- Job: hold an infrared lamp in the rim of a small drone and let its light out forward only. A receiver elsewhere on the craft must not see stray light.
- Datum: the beam axis and the inner face of the rim wall.
- The wall is about 2.1 mm thick. Its hole is 5.4 mm across with a flat 1.8 mm above the axis. The part goes in from inside.
- A flat spoke runs 3.7 mm below the axis, behind the wall.
- The lamp is 5.2 mm long without its legs: a 3 mm body with a round tip of 1.5 mm radius, and a 3.8 mm flange, 1 mm thick, at the back. It is loaded from behind, and its legs leave that way.
- Loads are only knocks and the tug of two thin leads. Indoor use.
- Two per craft: 600,000 a year.

A lamp of this kind also leaks light from its sides, so it needs an opaque tube around it. Black ABS does this, and a two-part mould with one core pin from behind forms the stepped bore.

The body is 6 mm across, which clears the spoke by 0.7 mm and leaves a shoulder that stops against the wall. The 5.2 mm nose fills the hole with 0.1 mm all round for glue, and its flat stops it turning. At 2.2 mm long it ends about level with the rim's outer face.

The bore is 3.2 mm for the lamp's body, with a 4 mm recess for the flange 3.6 mm behind the shoulder. In front it narrows to 2.4 mm. The lamp's round tip meets that edge and stands 0.6 mm into it, so 1.6 mm of dark tube remains ahead to trim the beam. The tube reaches 5.8 mm back and covers the flange, with 1.2 mm left behind it for glue. The tube is open there and the lamp leaks light from its back too: clear glue would leave a 4 mm window into the craft. So this glue is a thick, insulating epoxy, black with carbon, which stops infrared where many black dyes let it through. It goes in from behind once the leads are soldered and sleeved, and fills the recess to the tube's end, all round the legs and sleeves.

The model, in build123d:

```python
"""Light shield. A black tube that narrows a rim emitter's beam. The beam runs along +z, with z = 0 at the shoulder; +y is up in the craft."""

import math
from build123d import *

DRAFT = 1
LEAD_IN = 0.3
SHIELD_D, SHIELD_L = 6, 5.8  # carbon-black epoxy fills the tube behind the lamp's flange, and stops its light there
NOSE_D, NOSE_L, NOSE_FLAT = 5.2, 2.2, 1.7
APERTURE_D = 2.4
EMITTER_SEAT = 3.6  # from the shoulder to the lamp's flange
GLUE_GAP = 0.2
LED_D = 3
LED_FLANGE_D = 3.8


def outline(corners):
    """A face through corners (u, v), or (u, v, radius) where the corner is rounded."""
    with BuildSketch() as face:
        with BuildLine():
            Polyline(*[c[:2] for c in corners], close=True)
        make_face()
        for u, v, radius in (c for c in corners if len(c) == 3):
            fillet(face.vertices().sort_by_distance((u, v, 0))[0], radius)
    return face.sketch


def turned(corners):
    """The solid of revolution about z of a section (r, z)."""
    with BuildPart() as part:
        revolve(Plane.XZ * outline(corners), Axis.Z)
    return part.part


def tapered(plan, start, end, angle, neutral=None):
    """The plan drawn from z = start to end, its walls leaning in by the angle; it has its true size at neutral (or start)."""
    way = (0, 0, math.copysign(1, end - start))
    with BuildPart() as part:
        extrude(Pos(Z=start) * plan, abs(end - start), dir=way)
        walls = part.faces().filter_by(lambda face: abs(face.normal_at().Z) < 0.5)
        draft(walls, Plane((0, 0, start if neutral is None else neutral), z_dir=way), angle)
    return part.part


def disc(diameter):
    with BuildSketch() as face:
        Circle(diameter / 2)
    return face.sketch


def nose_section(gap=0):
    """The light shield's nose: round, with a flat on top that keys it."""
    with BuildSketch() as face:
        Circle((NOSE_D + gap) / 2)
        with Locations((0, NOSE_FLAT + gap / 2)):
            Rectangle(2 * NOSE_D, NOSE_D, align=(Align.CENTER, Align.MIN), mode=Mode.SUBTRACT)
    return face.sketch


bore_r, flange_r = (LED_D + GLUE_GAP) / 2, (LED_FLANGE_D + GLUE_GAP) / 2
with BuildPart() as shield:
    add(tapered(disc(SHIELD_D), 0, -SHIELD_L, DRAFT / 2))
    extrude(nose_section(), NOSE_L)
    chamfer(shield.edges().group_by(Axis.Z)[-1], LEAD_IN / 2)
    add(turned([(0, NOSE_L), (APERTURE_D / 2, NOSE_L), (APERTURE_D / 2, 0), (bore_r, 0), (bore_r + 0.03, -EMITTER_SEAT), (flange_r, -EMITTER_SEAT),
                (flange_r + 0.03, -SHIELD_L), (0, -SHIELD_L)]), mode=Mode.SUBTRACT)

result = shield.part
```
